A knob on the side of a measuring machine's cover drives a fine feed through a pair of mitre gears. This part links knob and gear. All distances run outward from the point where the gears' axes cross.

- Gear: bore 5 mm, from about 7.5 to 20 mm, held by a set screw.
- Two sintered bushes, bore 5.03 mm and 8 mm outside, lie between 20 and 46 mm.
- Knob: bore 5.1 mm and 10 mm deep, with an M3 set screw 4 mm from its inner end. Its hub passes through the cover, whose outer face is at 61 mm; the part must end inside that.
- Torque up to 0.05 N m, plus the push of a hand on the knob.
- End play about 0.1 mm. No oiling. 150 a year.

At 0.05 N m, a 5 mm shaft sees about 2 MPa, so the bushes and bores settle its diameter. The journal is 4.98 mm, which leaves 0.05 mm in the bushes.

A hand that leans on the knob must not press the gears together. An 8 mm collar at 46.1 mm takes that push on the end face of the outer bush. The gear's hub against the inner bush stops the shaft the other way, and the 0.1 mm between is the end play.

The knob slips on until it meets the collar's outer face at 48.5 mm. A flat 0.5 mm deep and 7 mm long lies under its set screw, so the knob can't turn, and a burr from the screw doesn't jam it when it is pulled off. The shaft ends at 56.5 mm, inside the cover.

It is turned from 303 stainless, which cuts freely and doesn't rust unoiled.

CAD program (CadQuery, mm):

```python
"""Z knob shaft."""

import cadquery as cq

MITRE_BACK = 20
SHANK_D = 5
BUSH_SPAN = 26
KNOB_SHAFT_L = {"X": 87, "Z": 56.5}  # from the gears' apex to the shaft's end
KNOB_SEAT, SHANK_FLAT = 8, 2


def knob_flat(end):
    return (
        cq.Workplane("XY", origin=(SHANK_FLAT, 0, end - KNOB_SEAT + 1))
        .box(SHANK_D - SHANK_FLAT, SHANK_D, KNOB_SEAT - 1, centered=(False, True, False))
    )


BUSH_X = (-MITRE_BACK - BUSH_SPAN, -MITRE_BACK)


def knob_shaft_profile(axis):
    """From the gears' apex outward: the journal, the collar that takes the knob's push, and the knob's seat."""
    r, collar, end = SHANK_D / 2, -BUSH_X[0] + 0.1, KNOB_SHAFT_L[axis]
    journal = r - 0.01
    return [(0, 8), (journal - 0.3, 8), (journal, 8.3), (journal, collar), (4, collar), (4, end - KNOB_SEAT), (r, end - KNOB_SEAT), (r, end - 0.5), (r - 0.5, end), (0, end)]


axis = "Z"

result = (
    cq.Workplane("XZ")
    .polyline(knob_shaft_profile(axis))
    .close()
    .revolve(360, (0, 0, 0), (0, 1, 0))
    .cut(knob_flat(KNOB_SHAFT_L[axis]))
)
```
